Three small circuit boards in a drone's nose each need a cover that keeps out damp and dust and sheds about 4 W. The covers stand side by side, 52 mm apart, on a larger board, each on a foam gasket 3 mm thick that must be pressed to 2 mm; from below come two 2.9 mm tapping screws, 26.5 mm either side of the module's centre. The small board, 40 x 38 mm, hangs in the cover by two more such screws at (±16, 15) mm, with its upper face 7.6 mm above the large board, and 90,000 are needed a year.

Heat has to leave a sealed box, so the lid is metal. At 90,000 a year I die-cast it in A380, with its fins and bosses in one shot. It is 48 x 46 mm, which leaves 4 mm to the next one, with walls 2 mm thick and 2° of draft. Seven fins, 4 mm high, stand on the top.

The gasket's squeeze must not depend on how hard someone turns a screw. Under each screw ear a stop reaches 2 mm below the rim and lands on the large board, so the foam always ends at 2 mm.

Two bosses inside come down from the roof to the small board's upper face, 5.6 mm above the rim. The board is screwed to them first, and the lid then goes on with it as one unit. All four screws cut their own threads in cast holes, so nothing is machined. The two holes in the ears are 10 mm deep, and the casting would seize on straight core pins, so they taper by 1° a side, from 2.7 mm at the stop's foot to 2.35 mm at the top of the ear. Paint protects the outside.

The heat needs a good way into the lid. The small board hangs 12.4 mm below the roof, and the air between passes at most 0.01 W/K, or 0.4 W at a difference of 40 K; that would leave the rest of the 4 W to two bosses at the board's corners. So a block, 16 mm square at its end, comes down from the middle of the roof to 1 mm above the hottest chip, and a soft thermal pad 1.25 mm thick is pressed between them. The board's two screws, and the connector under its other edge, bear the pad's push. A solid lump would cast porous beside 2 mm walls, so two slots between the fins core the block from above and leave walls of 2 to 4 mm. One lid serves all three boards, so I ask their designer to put the hottest chip in the middle of each, with its top 1.4 mm above the board and nothing taller under the block. Through a pad of 3 W/mK, 4 W then cost about 5 K from a chip as wide as the block, or 13 K from one 10 mm square; the block itself adds 2 K.

The part in CadQuery (millimetres):

```python
"""Module lid. Z runs up from its rim, which stands 2 mm above the large board."""

import cadquery as cq

BOARD_T = 1.6
MODULE = (48, 46, 20)
MODULE_SCREW = 26.5
GASKET_GAP = 2
MODULE_BOARD_SCREWS = [(-16, 15), (16, 15)]
STACK_H = 6
CHIP_H = 1.4  # the hottest chip, in the middle of each small board
CHIP_GAP = 1  # filled by a thermal pad


def plate(length, width, r):
    return cq.Sketch().rect(length, width).vertices().fillet(r).reset()


def disc(d):
    return cq.Sketch().circle(d / 2)


def pad(sketch, z0, z1, draft, at=((0, 0),)):
    """Extrudes a sketch, at one or several points, from height z0 to z1; it narrows toward z1."""
    return (
        cq.Workplane("XY", origin=(0, 0, z0))
        .pushPoints(list(at))
        .placeSketch(sketch)
        .extrude(z1 - z0, taper=draft)
    )


length, width, height = MODULE
lid_screws = [(0, MODULE_SCREW), (0, -MODULE_SCREW)]
seat = STACK_H + BOARD_T - GASKET_GAP
foot = seat + CHIP_H + CHIP_GAP

result = (
    pad(plate(length, width, 4), 0, height, 2)
    .union(pad(plate(8, 10, 3), 0, 8, 2, [(0, s * (MODULE_SCREW - 1)) for s in (1, -1)]))
    .union(pad(plate(2.2, width - 8, 0.6), height, height + 4, 3, [(x, 0) for x in range(-18, 19, 6)]))
    .cut(pad(plate(length - 4, width - 4, 2), 0, height - 2, 2))
    .union(pad(disc(5.6), 0, -GASKET_GAP, 2, lid_screws))  # stops on the board
    .union(pad(disc(6.4), height - 2, seat, 2, MODULE_BOARD_SCREWS))
    .cut(pad(disc(2.6), seat, seat + 7, 1.5, MODULE_BOARD_SCREWS))
    .cut(pad(disc(2.7), -GASKET_GAP, 8, 1, lid_screws))
    .union(pad(plate(16.7, 16.7, 2), height - 2, foot, 2))  # block that takes the chip's heat, 16 square at its foot
    .cut(pad(plate(3, 12, 1), height, foot + 3, 2, [(x, 0) for x in (-3, 3)]))  # slots between the fins core the block
)
```
